Two posts carry a light sheet roof that keeps drips off the circuit boards in a jet pod. Each stands on a 1.5 mm aluminium tray, 90 mm to one side of its middle, in a gap between boards whose edges lie 5 and 20 mm aft of that middle; the roof, 0.6 mm thick, has its underside 122 mm above the tray, and M4 x 8 screws come from below and above. A hand reaching through the hatch may push the roof sideways with 50 N, and 24 posts are needed a year.

Round bar is enough here: 6061-T6, 9.525 mm in diameter, sawn to 122 mm. Centred in the 15 mm gap it leaves 2.7 mm to each board. The diameter is stock size, so the outside needs no machining.

A push fore or aft over one post puts all of it there: 50 N × 0.122 m = 6.1 N m at its foot, about 72 MPa in the bar, which yields at about 276 MPa.

The bare tray under it is too weak. Round the foot, 4.76 mm in radius, the sheet takes 6100 / (2π × 4.76) = 204 N mm per mm, which is 6 × 204 / 1.5² = 544 MPa; 5052-H32 yields at about 190 MPa, so the push would bend the tray and leave the roof leaning. So the tray's designer is asked for a 3 mm aluminium plate, 40 mm across and with a 4.5 mm hole, bonded under the tray at each post before the posts are fitted. It reaches over two board standoffs, which end flush there, so it goes on after they are pressed in. The sheet then sees about 130 MPa at the plate's edge. Through plate and tray an M4 x 8 would enter the post by only 3.5 mm, so an M4 x 12 is asked for there too, which enters by 7.5 mm. The pod's model still lacks both the plate and the longer screw.

Both ends have the same M4 thread, 10 mm deep, so the post cannot be fitted upside down. The lower M4 x 12 screw enters 7.5 mm through the plate and the tray, the upper M4 x 8 screw 7.4 mm through the roof, and neither reaches the end of the thread. The upper screw comes out alone, so the roof lifts off while the posts stay on the tray.

CAD program (CadQuery, mm):

```python
"""Roof post."""

import math
import cadquery as cq

PITCH = {3: 0.5, 4: 0.7, 5: 0.8, 6: 1, 8: 1.25, 12: 1.5, 16: 1.5, 20: 1.5, 22: 1.5}
SHORT_TAP = 10
ROOF_Z = 122
ROOF_POST = 9.525


def tan(a):
    return math.tan(math.radians(a))


def tapped(size, depth):
    """Blind threads, with the tap drill's hole under them."""
    core, deep = size - PITCH[size], depth + 3 * PITCH[size]
    return (
        cq.Workplane("XZ")
        .polyline([
            (0, 0),
            (size / 2, 0),
            (size / 2, -depth),
            (core / 2, -depth),
            (core / 2, -deep),
            (0, -deep - core / 2 / tan(59)),
        ])
        .close()
        .revolve(360, (0, 0), (0, 1))
    )


def make_roof_post():
    thread = tapped(4, SHORT_TAP)
    # for M4 x 8 through the roof, and M4 x 12 through the tray and its backing plate
    return (
        cq.Workplane("XY")
        .circle(ROOF_POST / 2)
        .extrude(ROOF_Z)
        .cut(thread.translate((0, 0, ROOF_Z)))
        .cut(thread.rotate((0, 0, 0), (1, 0, 0), 180))
    )


result = make_roof_post()
```
